One of a floor robot's two wheels has to slip on its axle when the robot is blocked. Please design its hub. Zero is the wheel's mid-plane; outward is positive.

The stainless axle is 4 mm across. The turret's bearing ends at −10.5. A clutch drum is fixed on the axle from +1: an 8 mm barrel, a 9.2 mm collar from +5.2, and a 17 mm flange from +6.8 to +8. A spring of 0.6 mm wire grips the barrel. Its two legs lie at +1.8 and +4.7, parallel and 8.6 mm apart, and reach to 7.7 mm radius. Your hub must push one leg or the other, depending on direction, with 12.5 mN m and at times 16.

A rubber tyre, 18 mm wide, stretches over the hub. Its free bore is 20.2 mm, with a groove in the middle 22 mm across and 2.2 mm wide. A hand on the robot puts 50 N on this wheel. Water, grit and hair are about. 100,000 pieces a year.

Slipping happens at every wall, so the hub needs a material that runs on steel with little care: acetal, injection moulded.

A 1.8 mm web at the mid-plane joins rim and sleeve, and both sides are cored out to keep the walls thin. The sleeve runs inward to −10. The bore is then 10.9 mm long, and 50 N over 4 × 10.9 mm is about 1.1 MPa on average. It also leaves 0.5 mm to the turret's bearing. The drum keeps the wheel on from outside, with 0.1 mm to spare.

The outer hollow, 17.8 mm across at its floor, takes drum and spring. The flange nearly fills it and keeps most hair out. One rib stands between the spring's legs. It rises to +6.4, past both legs but short of the flange. At 16 mN m a leg's tip, 7.5 mm from the axle's centre, pushes it with about 2.1 N, and the rib is tied to web and rim.

The rim is 21 mm across, so the tyre sits stretched, and a 22.5 mm bead fills its groove.

CAD program (build123d, mm):

```python
"""Slip hub. Turns on the axle; a rib inside its rim stands between the clutch spring's legs."""

import math
from build123d import *

DRAFT = 1
FIT_DRAFT = 0.6
THIN_WALL = 1.6
CLOSE_PLAY = 0.15
WHEEL_D = 26
WHEEL_W = 18
TRACK = 68
TYRE_T = 2.5
CUP_WALL = 1.8
TUBE_OUT = 23.5
AXLE_D = 4
SLEEVE_D = 7.3
SLEEVE_GAP = 0.5
CLUTCH_RIB_R, CLUTCH_RIB_L, CLUTCH_RIB_T, CLUTCH_RIB_H = 7.5, 4, 1.2, 6.4
HUB_NOSE = TUBE_OUT + SLEEVE_GAP - TRACK / 2


def post(d, root, tip, mode=Mode.ADD, draft=DRAFT):
    """A drafted boss or core pin from height root to height tip, d across at its tip."""
    length = abs(tip - root)
    foot = Plane((0, 0, root), z_dir=(0, 0, tip - root))
    if draft:
        add(Solid.make_cone(d / 2 + length * math.tan(math.radians(draft)), d / 2, length, foot), mode=mode)
    else:
        add(Solid.make_cylinder(d / 2, length, foot), mode=mode)


def lead_in(d, mouth, way, size=0.4):
    """A 45 degree chamfer on a hole's mouth; way is +1 if the hole runs up from there."""
    post(d - 0.2, mouth, mouth + way * (size + 0.1), Mode.SUBTRACT, draft=45)


def block(length, width, root, tip, mode=Mode.ADD, draft=DRAFT):
    """A drafted rib or pocket from height root to height tip, length by width at its tip."""
    lean, height = abs(tip - root) * math.tan(math.radians(draft)), abs(tip - root)
    foot = Plane((0, 0, root), x_dir=(1, 0, 0), z_dir=(0, 0, tip - root))
    add(Solid.extrude_taper(Face(Wire.make_rect(length + 2 * lean, width + 2 * lean)), (0, 0, height), draft).moved(foot.location), mode=mode)


def wheel_hub():
    """A rim with a bead for the tyre, on a web at z = 0, and a sleeve that runs in to the turret's bearing."""
    rim_d, half = WHEEL_D - 2 * TYRE_T, WHEEL_W / 2
    with BuildPart() as hub:
        for side in (1, -1):
            post(rim_d - 0.2, 0, side * half, draft=FIT_DRAFT)
            post(rim_d + 1.5, 0, side)
            post(rim_d - 2 * THIN_WALL, side * half, side * CUP_WALL / 2, Mode.SUBTRACT, FIT_DRAFT)
        post(SLEEVE_D, 0, HUB_NOSE, draft=FIT_DRAFT)
    return hub.part


with BuildPart() as hub:
    add(wheel_hub())
    with Locations((0, -CLUTCH_RIB_R)):
        block(CLUTCH_RIB_T, CLUTCH_RIB_L, CUP_WALL / 2, CLUTCH_RIB_H, draft=FIT_DRAFT)
    post(AXLE_D + CLOSE_PLAY, HUB_NOSE, CUP_WALL / 2, Mode.SUBTRACT, FIT_DRAFT)
    lead_in(AXLE_D + 0.4, HUB_NOSE, 1, 0.3)

result = hub.part
```
